- Keeps a round 12 mm buzzer in place inside a drone, so a lost aircraft can be heard.
- Datum: a point on a flat plate midway between two round posts, 5 mm in diameter, standing 13 mm to either side.
- The plate has a 7 mm sound hole at the datum; the buzzer faces it.
- Two thick battery leads cross 9.7 mm above the plate.
- The posts are already in place when this part goes in from above.
- Side panels later clip onto the same posts, from 5 mm above the plate.
- Vibration from four motors; the buzzer weighs a few grams.
- The buzzer must push in and come out by hand.
- Yearly need: 5,000.

Soft material can do all the holding here, so there are no screws. I mould the mount in TPU as a cup on a bridge between the posts.

The cup's bore is 11.6 mm at the bottom, which squeezes the buzzer by 0.2 mm a side, and it widens slightly upward for the mould. A 1.3 mm floor with a 7 mm port holds the buzzer over the plate's hole. A plain cup, 7 mm high, would pass under the leads with 2.7 mm to spare. A tall buzzer would not: it stands on the floor, so a common one of 9.5 mm reaches 10.8 mm and would push 1.1 mm into the leads, pins first, which could chafe through to a short. So the cup's wall rises to 14 mm at the front and back, where the leads cross it, and they lie on these two rests, 3.2 mm above such a buzzer. That leaves 1 mm over trimmed pins and joints of up to 2.2 mm.

The leads go in after the mount, and they are flexible enough to rise the 4.3 mm. Being 4.4 mm thick, they then reach 18.4 mm, and the top plate is 21 mm up. I ask the designer of the wiring to route them over the rests, with the thin light wires between them.

Toward the posts the wall stays 7 mm high, which leaves two gaps 8 mm wide between the rests. The buzzer's wires leave through them. The posts stand too close for fingers, so to change the buzzer, pull the mount off them first. Finger and thumb then reach the buzzer through the gaps, where a 9.5 mm one stands 3.8 mm out of the cup.

The bridge is 3 mm high and 7.6 mm wide. Its post holes are 4.6 mm, again 0.2 mm tight a side, so it pushes down the posts and stays. The bridge ends 15 mm from the centre, which leaves each hole open outward by about 2.3 mm. The eye still wraps well over half of the post.

CAD program (CadQuery, mm):

```python
"""Buzzer mount."""

import math
import cadquery as cq

DRAFT = 1
MID_POST = (9, 13)
POST_D = 5
GRIP = 0.2  # a side, by which the bores are smaller than the buzzer and the posts
BUZZER_D, BUZZER_H, BUZZER_WALL, BUZZER_PORT, BRIDGE_H, BRIDGE_W, BRIDGE_END = 12, 7, 1.3, 7, 3, 7.6, 15
LEAD_REST_H, REST_GAP = 14, 8  # two rests carry the battery leads over the buzzer's pins; finger and thumb reach in between them


def slope(depth, draft=DRAFT):
    return abs(depth) * math.tan(math.radians(draft))


reach = MID_POST[1]
bridge = (
    cq.Workplane("XY")
    .slot2D(2 * reach + BRIDGE_W, BRIDGE_W, 90)
    .extrude(BRIDGE_H)
    .intersect(cq.Workplane("XY").box(20, 2 * BRIDGE_END, BRIDGE_H, centered=(True, True, False)))
)
cup = cq.Workplane("XY").circle(BUZZER_D / 2 + BUZZER_WALL + 0.1).extrude(LEAD_REST_H, taper=DRAFT)
bore = cq.Workplane("XY", origin=(0, 0, BUZZER_WALL)).circle(BUZZER_D / 2 - GRIP).extrude(LEAD_REST_H, taper=-0.6)

# above the cup the wall is cut away toward the posts, which leaves the rests
top = LEAD_REST_H + 1
half = REST_GAP / 2
half_top = half + slope(top - BUZZER_H)
gap = (
    cq.Workplane("XZ")
    .polyline([(-half, BUZZER_H), (half, BUZZER_H), (half_top, top), (-half_top, top)])
    .close()
    .extrude(BRIDGE_END, both=True)
)

result = (
    bridge.union(cup)
    .cut(bore)
    .cut(gap)
    .copyWorkplane(cq.Workplane("XY", origin=(0, 0, top)))
    .pushPoints([(0, 0)])
    .hole(BUZZER_PORT)
    .pushPoints([(0, reach), (0, -reach)])
    .hole(POST_D - 2 * GRIP)
)
```
